A cat toy car has flat sides, and this piece closes the left one. Sizes are ahead of the rear axle, above the floor and out from the car's centre plane.
- Two shells close round it in a round-ended window, 56 x 26 mm, centred 18.5 ahead at height 23. Up to 18.0 out, the window has a groove 0.85 mm deeper all round. The groove's inner side, 16.9 out, runs only round the front end; farther back the gearcase backs the panel, 18.7 out, round its collar and its socket.
- The gearcase's 5.6 mm collar passes through at the axle, height 18.5, and puts 24 N on it, or around 400 N for an instant in a fall. The gearcase must not turn: it offers a 3.08 mm socket 10.6 ahead at height 24.1, its mouth 18.7 out, and pushes there with about 2 N.
- A USB-C plug body up to 12.35 x 6.5 mm enters 35.6 ahead, height 22.8.
- A soft pad, 19 x 12.4 mm with round ends, sits 33.5 ahead at height 23, its back 19.7 out. Its 3 x 7 mm upright key stem passes through 26.5 ahead. A fingernail must be able to lift its front.
- Outer face at 20.5; 200,000 a year.

The shells can hold this panel without screws, so I give it a flange that stands 0.85 mm proud of its edge and sits in their groove. It is moulded in ABS, 1.8 mm thick over most of its area.

The collar's hole is 5.8 mm. At 24 N the bearing pressure is 24/(5.6 × 1.8) = 2.4 MPa. A fall's 400 N makes it 40 MPa for an instant, close to what ABS stands, so that is to be tested. A 3 mm peg on the back, 1.6 mm long, enters the gearcase's socket and stops it turning.

The pad lies in a recess 0.8 mm deep, which leaves 1 mm of floor. The port through it is 12.6 x 7 mm with 1.1 mm corners. The key's slot has 0.1 mm of play all round, so it guides the stem. The recess runs on 0.9 mm ahead of the pad to let a fingernail in.

Slanting grooves 0.3 mm deep cover most of the rest of the face. A small flat on the rear of the flange takes the gate, where the shells hide it.

The model, in build123d:

```python
"""Left panel. x runs out to the car's left, -y ahead of the axle and z up from the floor."""

import math
from build123d import *

DRAFT = 0.6  # degrees, unless post() is told otherwise; this panel's peg and collar hole are straight
PLAY = 0.1  # between mouldings that sit in each other
BODY_Z = 23  # height of the panel's middle
NOSE_Y, REAR_Y = -33.5, -3.5  # centres of its two ends
SIDE_X = 20.5
SIDE_R = 13  # radius of the flat sides
PANEL_T, FLANGE_X, FLANGE_STEP, FLANGE_R = 1.8, 17, 17.9, 13.75
GATE_FLAT_Y = REAR_Y + FLANGE_R - 0.4
RIB_PITCH, RIB_GAP, RIB_DEPTH, RIB_LEAN, RIB_BORDER = 1.7, 0.8, 0.3, 29, 0.9
PAD_L = 19
PAD_H = 12.4
PAD_SUNK = 0.8
NAIL_NOTCH = 0.9  # ahead of the pad, to lift it
PORT_Y, PORT_L, PORT_H, PORT_R = -35.6, 12.6, 7, 1.1  # room for the largest USB Type-C overmould, 12.35 x 6.5
BUTTON_Y, BUTTON_W, BUTTON_H = -26.5, 3, 7  # the pad's stem
WHEEL_R = 18.5
COLLAR_D = 5.6
CASE_TILT = 28
CASE_WALL = 1.25
GEAR_STEP = 2
FIRST_Z = 8.5
CLUSTER_L = 5
COVER_IN = FIRST_Z + GEAR_STEP + CLUSTER_L + 0.15
COVER_OUT = COVER_IN + CASE_WALL
KEY_AT, KEY_D = (12, 0), 3  # the panels' pegs, which stop the gearcase from turning
BOARD_T = 1
BOARD_Z = 20.2
ON_FLOOR = (Align.CENTER, Align.CENTER, Align.MIN)


def post(d, z0, z1, spots=((0, 0),), angle=DRAFT):
    """Round posts or holes along z: d across at z0, and wider toward z1 by the draft."""
    wide = d + 2 * abs(z1 - z0) * math.tan(math.radians(angle))
    low, high = (d, wide) if z1 > z0 else (wide, d)
    with BuildPart() as posts:
        with Locations(*[(x, y, min(z0, z1)) for x, y in spots]):
            if angle:
                Cone(low / 2, high / 2, abs(z1 - z0), align=ON_FLOOR)
            else:
                Cylinder(d / 2, abs(z1 - z0), align=ON_FLOOR)
    return posts.part


def rounded(width, length, radius, at=(0, 0)):
    with BuildSketch() as outline:
        with Locations(at):
            RectangleRounded(width, length, radius)
    return outline.sketch


def stadium(length, width, at=(0, 0), rotation=0):
    with BuildSketch() as outline:
        with Locations(at):
            SlotOverall(length, width, rotation=rotation)
    return outline.sketch


def polygon(*points):
    with BuildSketch() as outline:
        with BuildLine():
            Polyline(*points, close=True)
        make_face()
    return outline.sketch


def round_body(profile, nose_only=False):
    """A profile (x across, y out from the middle) taken once round the body's side view."""
    with BuildPart() as swept:
        nose = Plane((0, NOSE_Y, BODY_Z), (1, 0, 0), (0, -1, 0))
        revolve(nose * profile, Axis(nose.origin, (1, 0, 0)), 180)
        if not nose_only:
            rear = Plane((0, REAR_Y, BODY_Z), (1, 0, 0), (0, -1, 0))
            revolve(rear * profile, Axis(rear.origin, (-1, 0, 0)), 180)
            extrude(nose * profile, REAR_Y - NOSE_Y, (0, 1, 0))
            extrude(nose.rotated((180, 0, 0)) * profile, REAR_Y - NOSE_Y, (0, 1, 0))
    return swept.part


def case_place(side):
    """The gearcase's axes for the left (1) or right (-1) drive."""
    return Plane((0, 0, WHEEL_R), (0, -math.cos(math.radians(CASE_TILT)), math.sin(math.radians(CASE_TILT))), (side, 0, 0)).location


def side_panel(side, plain):
    """A ribbed panel, in the car's axes; plain is the field that has no ribs."""
    face, edge, middle = Plane.YZ.offset(side * SIDE_X), SIDE_R - PLAY, ((NOSE_Y + REAR_Y) / 2, BODY_Z)
    profile = [(SIDE_X, 0), (SIDE_X, edge), (FLANGE_STEP + 0.25, edge), (FLANGE_STEP, FLANGE_R), (FLANGE_X, FLANGE_R), (FLANGE_X, edge - 1.3), (SIDE_X - PANEL_T, edge - 1.4), (SIDE_X - PANEL_T, 0)]
    with BuildSketch() as grooves:
        with Locations(Location(middle, RIB_LEAN)):
            with GridLocations(RIB_PITCH, 1, 31, 1):
                Rectangle(RIB_GAP, 70)
        add(stadium(REAR_Y - NOSE_Y + 2 * (edge - RIB_BORDER), 2 * (edge - RIB_BORDER), middle), mode=Mode.INTERSECT)
        add(plain, mode=Mode.SUBTRACT)
        with Locations((0, WHEEL_R)):
            Circle(COLLAR_D, mode=Mode.SUBTRACT)
    with BuildPart() as panel:
        add(round_body(polygon(*[(side * x, r) for x, r in profile])))
        split(bisect_by=Plane.XZ.offset(-GATE_FLAT_Y), keep=Keep.TOP)  # a flat on the flange for the gate
        extrude([face * f for f in grooves.faces() if f.area > 0.8], RIB_DEPTH, (-side, 0, 0), mode=Mode.SUBTRACT)
        add(case_place(side) * post(COLLAR_D + 2 * PLAY, SIDE_X - PANEL_T, SIDE_X, angle=0), mode=Mode.SUBTRACT)
        add(case_place(side) * post(KEY_D, COVER_OUT + 0.2, SIDE_X - PANEL_T, [KEY_AT], 0))
    return panel.part


def port_outline(grow=0, length=PORT_L):
    """The port, or so much of it from its front end."""
    return rounded(length + 2 * grow, PORT_H + 2 * grow, max(PORT_R + grow, 0.5), (PORT_Y - (PORT_L - length) / 2, BOARD_Z + BOARD_T + 1.6))


with BuildPart() as panel:
    add(side_panel(1, stadium(PAD_L + 2 + NAIL_NOTCH, PAD_H + 2, (NOSE_Y - NAIL_NOTCH / 2, BODY_Z))))
    with BuildSketch(Plane.YZ.offset(SIDE_X)):
        add(stadium(PAD_L + 2 * PLAY, PAD_H + 2 * PLAY, (NOSE_Y, BODY_Z)))
        add(stadium(PAD_L, PAD_H - 2, (NOSE_Y - NAIL_NOTCH, BODY_Z)))
    extrude(amount=-PAD_SUNK, mode=Mode.SUBTRACT)
    with BuildSketch(Plane.YZ.offset(SIDE_X)):
        add(port_outline())
        add(stadium(BUTTON_H + 2 * PLAY, BUTTON_W + 2 * PLAY, (BUTTON_Y, BODY_Z), 90))
    extrude(amount=-PANEL_T, mode=Mode.SUBTRACT)

result = panel.part
```
